A thin spring flap covers a pump's exhaust hole and opens about 115 times a second under oil. Something must limit how far it bends. Distances run along the flap from the hole's centre.
1. The hole is 6 mm across, in a flat face. The flap is spring steel, 0.1 mm thick and 10 mm wide, and ends 6 mm past the hole's centre.
2. Flap and stop share two M3 screws, 15 and 36 mm from the hole.
3. The flap must be free to lift at least 1.5 mm above the hole's centre, a quarter of the hole's width.
4. Its bending stress must stay under 400 MPa.
5. The stop also clamps the flap flat at the screws.
6. Each pump has two; make 40,000 a year.

If the flap bent over a sharp edge, the stress there would have no limit. So the stop is a curve that the flap rolls onto. Its underside has a radius of 31.2 mm, and the stress settles at 200,000 x 0.1 / (2 x 31.2) = 320 MPa.

The curve turns through 14 degrees and runs out into a straight tip of 9.5 mm, which backs the flap to its end. Above the hole's centre the lift is 0.9 mm from the curve and 0.9 mm from the slope, 1.8 mm in all.

Mild steel 1.2 mm thick and 10 mm wide is stiff beside a 0.1 mm flap and bends cold. A progressive die pierces, bends and parts it, and tumbling takes off burrs that would nick the flap. The bend starts 2.3 mm from the nearer screw hole's edge, so the hole stays round and the clamped length flat.

The part in CadQuery (millimetres):

```python
"""Flap stop. The exhaust hole's centre is at x = -12; the clamped flap lies just under z = 0."""

import math

import cadquery as cq

FLAP_SCREWS = (3, 24)
FLAP_TO = 29
FLAP_ROOT = -1
FLAP_W = 10
STOP_T, STOP_R, STOP_ANGLE, STOP_TIP = 1.2, 30, 14, 9.5  # rolled onto this curve, a flap bears 320 MPa


def bend(r, angle, tip=0):
    """Point at radius r and angle round the bend, then tip further along its tangent."""
    a = math.radians(angle)
    return (
        FLAP_ROOT - r * math.sin(a) - tip * math.cos(a),
        STOP_R + STOP_T - r * math.cos(a) + tip * math.sin(a),
    )


outer = STOP_R + STOP_T

stop = (
    cq.Workplane("XZ")
    .moveTo(FLAP_TO, 0)
    .lineTo(FLAP_ROOT, 0)
    .threePointArc(bend(outer, STOP_ANGLE / 2), bend(outer, STOP_ANGLE))
    .lineTo(*bend(outer, STOP_ANGLE, STOP_TIP))
    .lineTo(*bend(STOP_R, STOP_ANGLE, STOP_TIP))
    .lineTo(*bend(STOP_R, STOP_ANGLE))
    .threePointArc(bend(STOP_R, STOP_ANGLE / 2), (FLAP_ROOT, STOP_T))
    .lineTo(FLAP_TO, STOP_T)
    .close()
    .extrude(FLAP_W / 2, both=True)
)

screws = (
    cq.Workplane("XY")
    .pushPoints([(x, 0) for x in FLAP_SCREWS])
    .circle(3.4 / 2)
    .extrude(STOP_T, both=True)
)

result = stop.cut(screws)
```
